Design the hollow shaft that joins a welding robot's forearm to its roll bearing and roll gear. Levels are z, forward from the elbow's front face; angles are seen on the face, 90 degrees up.

- Crossed roller bearing, bore 90, z −3 to 13. Its inner ring must be clamped.
- Behind it the roll gear, with a 90 bore from z −7 to −3, and eight 5.5 holes at radius 36: two at −30 and 210 degrees for screws into the shaft, six in line with the forearm's threads.
- Seal lip for a 100 shaft, z 15 to 23; fixed housing up to z 24.
- Forearm: face at z 35, 140 across, bore 100 by 3.3 deep; six M5 threads at radius 36 (10, 50, 130, 170, 250, 290 degrees), screwed from behind through the gear; four M5 screws from the front at radius 62 (225, 255, 285, 315); a 4 mm pin 42 below the axis.
- A pipe of 55 is glued in the middle; cables pass at radius 36, 78 and 102 degrees, in 10 mm holes.
- Moment up to 600 N m, torque 32 N m, ±150 degrees at 430 degrees/s.
- Moving mass counts. 300 a year.

Everything here is round about one axis, so the shaft is turned, then drilled and tapped from both ends. It moves with the arm, hence aluminium; 7075-T6 for the strength of its M5 threads.

The bearing seat is 90.01, a light press. The ring is clamped between the shoulder at z 13 and the gear. For that the shaft ends at z −6.8, 0.2 short of the gear's floor. The 100 diameter runs to z 25, so the flange clears the housing by 1.

The flange is 140 across and 10 thick. The forearm bears on it alone: the spigot of 99.92 is 3 long in a 3.3 bore and only centres. Six clearance holes pass the long screws, which clamp gear, ring and shaft to the forearm. Four threads in the flange take the front ones, and two blind threads take the gear's two short screws. The bore of 55.2 leaves a glue gap.

The seal runs directly on the aluminium, at π × 0.1 × 430 / 360 = 0.38 m/s at most. Its wear is to be tested.

CAD program (CadQuery, mm):

```python
"""Roll shaft."""

import math
import cadquery as cq

SLIP = 0.04
BEARING_FIT = 0.01
SHIM = 0.2  # along the axis: what is left open, or shimmed, so that the screws clamp a bearing's ring
LEAD = 0.5  # lead-in chamfer of seats and spigots
PITCH = {3: 0.5, 4: 0.7, 5: 0.8, 6: 1, 8: 1.25, 10: 1.5, 12: 1.75, 16: 2}
CLEAR = {3: 3.4, 4: 4.5, 5: 5.5, 6: 6.6, 8: 9, 10: 11, 12: 13.5, 16: 18}
ROLL_HOUSING_T = 24
ROLL_FACE = 35
ROLL_SPIGOT_L = 3
PIPE_D = 55
WIRE_WAY = 36
WIRE_HOLE_D = 10
HUB_D = 140


def polar(radius, angle, at=(0, 0)):
    return at[0] + radius * math.cos(math.radians(angle)), at[1] + radius * math.sin(math.radians(angle))


def both(half, middle=0):
    return middle - half, middle + half


def turned(half_section):
    """A solid turned about Z from its half section (radius, z)."""
    return cq.Workplane("XZ").polyline(half_section).close().revolve(360, (0, 0, 0), (0, 1, 0))


def tap_drill(d):
    return round(d - PITCH[d] + 0.01, 1)


FOREARM_PIN = (0, -42)
WIRE_ANGLES = both(12, 90)  # the ways of the wrist's motor wires and encoder cables past the roll bearing
WIRE_HOLES = [polar(WIRE_WAY, a) for a in WIRE_ANGLES]
ROLL_LONG_HOLES = [polar(36, 90 + s * a) for a in (40, 80, 160) for s in (-1, 1)]
ROLL_SHORT_HOLES = [polar(36, a) for a in both(120, 90)]
ROLL_FRONT_HOLES = [polar(62, 270 + a) for a in (-45, -15, 15, 45)]
ROLL_BEARING = (90, 130, 16)
ROLL_GEAR_PILOT = (-7, -3)
ROLL_SHAFT_END, ROLL_SHAFT_NOSE = ROLL_GEAR_PILOT[0] + SHIM, ROLL_FACE + ROLL_SPIGOT_L

bore_r = (PIPE_D + 0.2) / 2
pilot_r = (ROLL_BEARING[0] - SLIP) / 2
seat_r = (ROLL_BEARING[0] + BEARING_FIT) / 2
shoulder_r = 100 / 2
hub_r = HUB_D / 2
spigot_r = shoulder_r - SLIP

ROLL_SHAFT = [
    (bore_r + LEAD, ROLL_SHAFT_END),
    (pilot_r - LEAD, ROLL_SHAFT_END),
    (pilot_r, ROLL_SHAFT_END + LEAD),
    (pilot_r, ROLL_GEAR_PILOT[1]),
    (seat_r, ROLL_GEAR_PILOT[1] + LEAD),  # a step between two fits runs out as a taper
    (seat_r, 13),
    (shoulder_r - LEAD, 13),
    (shoulder_r, 13 + LEAD),
    (shoulder_r, ROLL_HOUSING_T + 1),
    (hub_r - LEAD, ROLL_HOUSING_T + 1),
    (hub_r, ROLL_HOUSING_T + 1 + LEAD),
    (hub_r, ROLL_FACE - LEAD),
    (hub_r - LEAD, ROLL_FACE),
    (spigot_r, ROLL_FACE),
    (spigot_r, ROLL_SHAFT_NOSE - LEAD),
    (spigot_r - LEAD, ROLL_SHAFT_NOSE),
    (bore_r + LEAD, ROLL_SHAFT_NOSE),
    (bore_r, ROLL_SHAFT_NOSE - LEAD),
    (bore_r, ROLL_SHAFT_END + LEAD),
]

nose = cq.Workplane("XY", origin=(0, 0, ROLL_SHAFT_NOSE))
shaft = (
    turned(ROLL_SHAFT)
    .copyWorkplane(nose)
    .pushPoints(ROLL_LONG_HOLES)
    .hole(CLEAR[5])
    .copyWorkplane(nose)
    .pushPoints(WIRE_HOLES)
    .hole(WIRE_HOLE_D)
    .copyWorkplane(nose)
    .pushPoints(ROLL_FRONT_HOLES)
    .hole(5)
)

# the reamed hole of the forearm's pin, with its drill point
point = math.tan(math.radians(20))
pin_floor = ROLL_SHAFT_NOSE - 6
pin_hole = turned([(0, ROLL_SHAFT_NOSE), (2, ROLL_SHAFT_NOSE), (2, pin_floor), (0, pin_floor - 2 * point)])
shaft = shaft.cut(pin_hole.translate((*FOREARM_PIN, 0)))

# A metric thread; a blind one is drilled three pitches deeper.
core, floor = tap_drill(5) / 2, 6 + 3 * PITCH[5]
short_hole = turned([(0, ROLL_SHAFT_END), (2.5, ROLL_SHAFT_END), (2.5, 6), (core, 6), (core, floor), (0, floor + core * point)])
for x, y in ROLL_SHORT_HOLES:
    shaft = shaft.cut(short_hole.translate((x, y, 0)))

result = shaft
```
